From the wrist centre (x right, y forward), a welding robot's forearm runs back to the roll reducer's Ø110 flange at y = −498, with pilot Ø66 × 3 and eight M4 on Ø98; the flange of a cable tube, Ø48, stands 1.8 beyond the pilot. At the front it holds a wrist 72 wide that bends about x: on the left a reducer with a Ø58 nose and six M3 on Ø66, its flange at x = −53, on the right a bearing of Ø58 × 7 at x = 45 to 52. Two motors, 40 square and 104 long, lie across it at y = −165 (from the left face) and −245 (from the right), on plates with four M4 at ±14 and ±30. Each side takes a cover from y = −322 to 50, 100 high, six M4 at y −231/−136/−44, z ±44. A 16 mm loom comes in through the root. At the zero of roll and of bend, a 4 mm gauge enters the forearm and its neighbour: at the bottom of the root's rim, and through the right cheek at y = 0, z = 38. It sees 75 Nm of steady bending and 98 Nm of twist; 400 yearly.

The forearm's weight loads every joint behind it, so it is a hollow A356 casting, made in sand with cores for its room and for the holes in its cheeks. The side faces lie at x = ±53. A 104 mm motor hung from one face ends 2 mm short of the other, so both sides have a window, which also gives access to the motor plugs.

At the front two cheeks leave a gap of 78 mm, 3 mm clear on each side of the wrist. Their bores lie in one line. The left is 58 H7, so the reducer's nose slides in, and the right is 57.98, so it grips the bearing.

Behind the motors the beam narrows to a neck about 82 wide, with a cable way 68 wide inside. The root spreads to Ø110 to match the reducer's flange and its M4 circle, with a Ø66 recess, 5 deep, for the pilot and the cable tube's flange. A cast boss at the rear of the motor bay takes the loom's clip, reached through the longer right window.

CAD program (CadQuery, mm):

```python
"""Forearm."""

import math
import cadquery as cq

FOREARM_LENGTH = 660
STOCK = 2.5  # machining stock on castings
DRAFT = 1.5
LEAD_IN = 0.5
PITCH = {3: 0.5, 4: 0.7, 5: 0.8}
TAP_DRILL = {3: 2.5, 4: 3.3, 5: 4.2}
RUN_OUT = 3  # pitches of tap drill under a blind thread
GAUGE, GAUGE_DEPTH = 4, 5  # at an axis's zero, a blade or a pin of this size enters both of its links


def facing(way, at, centre=(0, 0)):
    """A face that looks along way ("+X" to "-Z") and lies at that coordinate. centre: its origin in the other two coordinates, in their order."""
    k = "XYZ".index(way[1])
    origin, normal = (*centre[:k], at, *centre[k:]), [0, 0, 0]
    normal[k] = 1 if way[0] == "+" else -1
    along = {"+X": (0, 1, 0), "-X": (0, -1, 0), "+Y": (-1, 0, 0)}.get(way, (1, 0, 0))
    return cq.Plane(origin, along, tuple(normal))


def polar(r, degrees):
    return r * math.cos(math.radians(degrees)), r * math.sin(math.radians(degrees))


def ring(d, count, first=0):
    return [polar(d / 2, first + k * 360 / count) for k in range(count)]


def grid(u, v):
    return [(-u, -v), (u, -v), (u, v), (-u, v)]


def rect(u0, u1, v0, v1, r=0):
    return [(u0, v0, r), (u1, v0, r), (u1, v1, r), (u0, v1, r)]


def bends(corners):
    """For each corner (u, v, radius) of a polygon: where its round begins, its middle and where it ends, or the sharp corner alone."""
    for k, corner in enumerate(corners):
        here, r = cq.Vector(*corner[:2]), corner[2] if len(corner) > 2 else 0
        a, b = ((cq.Vector(*corners[i % len(corners)][:2]) - here).normalized() for i in (k - 1, k + 1))
        half = math.acos(max(-1, min(1, a.dot(b)))) / 2
        yield (here + a * (r / math.tan(half)), here + (a + b).normalized() * (r / math.sin(half) - r), here + b * (r / math.tan(half))) if r else (here,)


def outline(corners, plane="XY"):
    """The closed outline of a polygon with rounded corners."""
    turns = list(bends(corners))
    path = cq.Workplane(plane).moveTo(turns[0][0].x, turns[0][0].y)
    for turn, following in zip(turns, turns[1:] + turns[:1]):
        if len(turn) == 3:
            path = path.threePointArc(turn[1], turn[2])
        if (following[0] - turn[-1]).Length > 1e-5:
            path = path.lineTo(following[0].x, following[0].y)
    return path.close()


def spun(profile, plane):
    """A profile of (radius, height) or (radius, height, round) turned about the plane's normal."""
    return outline(profile, cq.Plane(plane.origin, plane.xDir, plane.yDir * -1)).revolve(360, (0, 0, 0), (0, 1, 0))


def flow(rows, section, count=24):
    """A smooth loft through rows (place, sizes ...); section turns one row into an outline. The sizes run on curves that never overshoot the rows."""
    rates = [[(v - u) / (b[0] - a[0]) for u, v in zip(a, b)] for a, b in zip(rows, rows[1:])]
    slopes = [rates[0], *([2 * p * q / (p + q) if p * q > 0 else 0 for p, q in zip(a, b)] for a, b in zip(rates, rates[1:])), rates[-1]]
    sections = []
    for i in range(count):
        s = rows[0][0] + (rows[-1][0] - rows[0][0]) * i / (count - 1)
        k = max(k for k in range(len(rows) - 1) if rows[k][0] <= s + 1e-9)
        h = rows[k + 1][0] - rows[k][0]
        t = (s - rows[k][0]) / h
        sections.append(section(*[(1 + 2 * t) * (1 - t) ** 2 * a + t * (1 - t) ** 2 * h * p + t * t * (3 - 2 * t) * b + t * t * (t - 1) * h * q
                                  for a, b, p, q in zip(rows[k], rows[k + 1], slopes[k], slopes[k + 1])]))
    return cq.Workplane(obj=cq.Solid.makeLoft(sections))


def crowned(u0, u1, v0, v1, r, r_top=None):
    """A rounded rectangle whose two sides lean in from the parting at v = 0."""
    low, high = (abs(v) * math.tan(math.radians(DRAFT)) for v in (v0, v1))
    return [(u0 + low, v0, r), (u1 - low, v0, r), (u1, 0), (u1 - high, v1, r_top or r), (u0 + high, v1, r_top or r), (u0, 0)]


def blended(body, other, radius):
    """Two solids joined, with a fillet along the seam."""
    def on_seam(edge):
        middle = cq.Vertex.makeVertex(*edge.positionAt(0.5).toTuple())
        return all(solid.val().distance(middle) < 0.01 for solid in (body, other))

    return body.union(other).edges().filter(on_seam).fillet(radius)


def bore(face, d, depth):
    """The room of a round recess in a face, with a chamfered mouth."""
    r = d / 2
    return spun([(0, -depth), (r, -depth), (r, -LEAD_IN), (r + LEAD_IN, 0), (0, 0)], face)


def tap(body, face, at, d, depth, through=False):
    """Cuts tapped holes of one size in a face; d and depth are the thread's."""
    body = body.cut(cq.Workplane(face).pushPoints(at).circle(d / 2).extrude(-depth))
    if through:
        return body
    return body.cut(cq.Workplane(face).pushPoints(at).circle(TAP_DRILL[d] / 2).extrude(-depth - RUN_OUT * PITCH[d]))


WAVE_17_NOSE = 58
WAVE_17_CASE_BOLTS = ring(66, 6)
J4_PILOT = 66
J4_PILOT_HEIGHT = 3
J4_OUT_BOLTS = ring(98, 8, 22.5)
J4_FACE = 162  # where the forearm begins, ahead of the elbow's axis; FOREARM_LENGTH runs from that axis to the wrist centre
FOREARM_ROOT = J4_FACE - FOREARM_LENGTH
CHEEK_OUT, CHEEK_IN, FORK_ROOT, FOREARM_FLANGE = 53, 39, -108, 55
COVER_RADIUS = 50
COVER_BACK = -322
J5_MOTOR_AT, J6_MOTOR_AT = -165, -245  # for belts of 420 and 580
SUPPORT_BEARING = (45, 58, 7)  # 6809
FOREARM_ROWS = [(-484, 40, 42, -42, 24, 24), (-440, 41, 44, -44, 15, 15), (-380, 42, 45, -45, 15, 15), (-340, 45, 49, -47, 25, 15), (-300, 49, 56, -48, 38, 14), (-250, 51, 57, -48, 22, 10),
                (-200, 51, 57, -48, 6, 8), (-120, 51, 55, -48, 5, 7), (-40, 51, 47, -42, 5, 7)]
FOREARM_WINDOWS = [rect(rear, -130, -24, 24, 10) for rear in (-272, -306)]  # left and right; the right one also reaches the loom's clip
FOREARM_CLIP = facing("+X", -18, (-288, 6))


def forearm_outside():
    beam = flow(FOREARM_ROWS, lambda y, half, top, bottom, r_top, r: outline(crowned(-half, half, bottom, top, r, r_top), facing("-Y", y)).val(), 28)
    sides = (
        cq.Workplane("YZ", origin=(-CHEEK_OUT - STOCK, (COVER_BACK + COVER_RADIUS) / 2, 0))
        .slot2D(COVER_RADIUS - COVER_BACK + 2, 2 * (COVER_RADIUS + 1))
        .extrude(2 * (CHEEK_OUT + STOCK))
    )
    flange = spun([(0, FOREARM_ROOT - STOCK), (FOREARM_FLANGE, FOREARM_ROOT - STOCK, 2), (FOREARM_FLANGE, FOREARM_ROOT + 20, 4), (36, FOREARM_ROOT + 32), (0, FOREARM_ROOT + 32)], facing("+Y", 0))
    above, below = (outline(rect(-CHEEK_IN, CHEEK_IN, FORK_ROOT, 80, 10)).extrude(height, taper=-1.1) for height in (70, -70))
    return blended(blended(beam, flange, 4), sides, 3).cut(above.union(below))


def forearm_room():
    """The cable way through the neck and the bay of the wrist's motors, with their openings."""
    bay_front = FORK_ROOT - 8
    room = cq.Workplane("XY", origin=(0, (bay_front - 296) / 2, 0)).box(90, bay_front + 296, 82).edges().fillet(10)
    neck = (
        cq.Workplane("XZ", origin=(0, -280, 0))
        .rect(68, 74)
        .extrude(-FOREARM_ROOT - 280 - 24)
        .edges("|Y")
        .fillet(14)
        .faces("<Y")
        .edges()
        .fillet(8)
    )
    room = room.union(neck)
    for corners, way in zip(FOREARM_WINDOWS, (-1, 1)):
        room = room.union(outline(corners, "YZ").extrude(way * (CHEEK_OUT + 6)))
    room = room.union(cq.Workplane(facing("+Y", FOREARM_ROOT - 35)).circle(20).extrude(65))
    boss = spun([(0, -30), (10, -30), (8, STOCK, 2), (0, STOCK)], FOREARM_CLIP)
    return room.cut(boss)


def forearm_eyes():
    """The cored holes in the cheeks."""
    return cq.Workplane("YZ", origin=(-CHEEK_OUT - 6, 0, 0)).circle(WAVE_17_NOSE / 2 - STOCK).extrude(2 * (CHEEK_OUT + 6))


FOREARM_SIDES = [facing("-X", -CHEEK_OUT), facing("+X", CHEEK_OUT)]
CHEEK_BORES = (WAVE_17_NOSE, SUPPORT_BEARING[1] - 0.02)  # in one line: the left is H7, for the J5 reducer's nose to slide in; the right is N7, and grips the bearing
COVER_SCREWS = [(y, z) for y in (-231, -136, -44) for z in (-44, 44)]
PLATE_SCREWS = grid(14, 30)
MOTOR_PLATES = [facing("-X", -CHEEK_OUT, (J5_MOTOR_AT, 0)), facing("+X", CHEEK_OUT, (J6_MOTOR_AT, 0))]
FOREARM_END = facing("-Y", FOREARM_ROOT)
J5_ZERO_AT = [(0, 38)]  # a pin through the right cheek, under its cover

forearm = forearm_outside().cut(forearm_room()).cut(forearm_eyes())

# milled faces
for side in FOREARM_SIDES:
    forearm = forearm.cut(cq.Workplane(side).rect(680, 120).extrude(4))
forearm = forearm.cut(cq.Workplane(FOREARM_END).rect(120, 120).extrude(4))

# bores and the clip's seat
for side, d in zip(FOREARM_SIDES, CHEEK_BORES):
    forearm = forearm.cut(bore(side, d, CHEEK_OUT - CHEEK_IN + 1))
forearm = forearm.cut(bore(FOREARM_END, J4_PILOT, J4_PILOT_HEIGHT + 2))
forearm = forearm.cut(cq.Workplane(FOREARM_CLIP).circle(11).extrude(4))

# zero gauges
forearm = forearm.cut(cq.Workplane(FOREARM_SIDES[1]).pushPoints(J5_ZERO_AT).circle(GAUGE / 2).extrude(-(CHEEK_OUT - CHEEK_IN + 1)))
forearm = forearm.cut(cq.Workplane(FOREARM_END).center(0, -57).slot2D(14, GAUGE, 90).extrude(-GAUGE_DEPTH))

# tapped holes
for side, way in zip(FOREARM_SIDES, (-1, 1)):
    forearm = tap(forearm, side, [(y * way, z) for y, z in COVER_SCREWS], 4, 8)
for face in MOTOR_PLATES:
    forearm = tap(forearm, face, PLATE_SCREWS, 4, 9, through=True)
forearm = tap(forearm, FOREARM_SIDES[0], WAVE_17_CASE_BOLTS, 3, 8)
forearm = tap(forearm, FOREARM_END, J4_OUT_BOLTS, 4, 11)
forearm = tap(forearm, FOREARM_CLIP, [(0, 0)], 5, 9)

result = forearm
```
